- Front support of a small toy robot that drives on two rear wheels. This part slides on the floor under the nose.
- Datum: the floor, z = 0. The flat underside of the robot's base is at z = 1.
- The base has a round through hole for it, 3.5 mm wide at the top (z = 7.5) and 3.6 mm at the bottom, where it has a short lead-in. Above the hole is open space.
- Load: up to the robot's whole weight, 2 N, in a hard stop. It slides in every direction, at up to 0.5 m/s, on smooth floors and tables.
- Fitted by hand from below, with nothing else to hold it, and never removed.
- 200,000 a year.

Sliding at low load on any floor asks for a slippery plastic that also makes a good spring, so I mould it in acetal.

The foot is a disc 6 mm across and 1 mm thick that bears on the base. Its underside rises 0.4 mm toward the rim, so it rides over joints and crumbs instead of catching them.

The stem is 3.4 mm across and slit 1.1 mm wide into two prongs with barbs of 0.4 mm. The barbs' corners, at the flats 1.1 mm from the middle, touch the hole first, so each prong bends in √(2.1² − 1.1²) − √(1.75² − 1.1²) = 0.43 mm to pass it. It is 1.15 mm thick and 6.1 mm long up to the barb, so the strain is 3 × 1.15 × 0.43 / (2 × 6.1²) = 2.0 %, which acetal takes for one assembly. The tips run on 1.4 mm from there and lean in further, by 0.43 × (1 + 3 × 1.4 / (2 × 6.1)) = 0.58 mm. As drawn, the slit leaves each only 0.55 mm, so they meet just before the barbs are through, and the last of the push is stiff. The slit must become 1.3 mm wide, which leaves each 0.65 mm; the prongs are then 1.05 mm thick and the strain is 1.8 %. The barbs catch 0.1 mm above the hole's upper end, and their tips taper to find the hole. Flats on both sides make the stem 2.2 mm thick. The mould parts through the axis, so the barbs need no slides.

CAD program (CadQuery, mm):

```python
"""Glide. A slippery button whose slit stem snaps into the hole in the robot's base."""

import cadquery as cq

GAP = 0.1  # between the barbs and the hole's upper end
FLOOR_Z = (1, 3)  # underside and top of the base's floor plate
GLIDE_D, GLIDE_STEM = 6, (3.4, 6.5)
GLIDE_BARB, GLIDE_SLIT = 0.4, 1.1

r, low = GLIDE_STEM[0] / 2, FLOOR_Z[0]
catch = low + GLIDE_STEM[1] + GAP

glide = (
    cq.Workplane("XZ")
    .moveTo(0, 0)
    .threePointArc((GLIDE_D / 4, 0.1), (GLIDE_D / 2, 0.4))
    .lineTo(GLIDE_D / 2, low)
    .lineTo(r, low)
    .lineTo(r, catch)
    .lineTo(r + GLIDE_BARB, catch)
    .lineTo(r + GLIDE_BARB, catch + 0.2)
    .lineTo(r - 0.2, catch + 1.4)
    .lineTo(0, catch + 1.4)
    .close()
    .revolve(360, (0, 0), (0, 1))
)

# flats on both sides of the stem
flats = (
    cq.Workplane("XY", origin=(0, 0, low + 0.5))
    .pushPoints([(0, side * (1.1 + 3) / 2) for side in (1, -1)])
    .rect(6, 3 - 1.1)
    .extrude(catch + 2 - (low + 0.5))
)

# slit with a rounded bottom, open at the top
slit = (
    cq.Workplane("XY", origin=(0, 0, low + 0.5))
    .box(GLIDE_SLIT, 6, catch + 3 - (low + 0.5), centered=(True, True, False))
    .edges("|Y")
    .fillet(0.5)
)

result = glide.cut(flats).cut(slit)
```
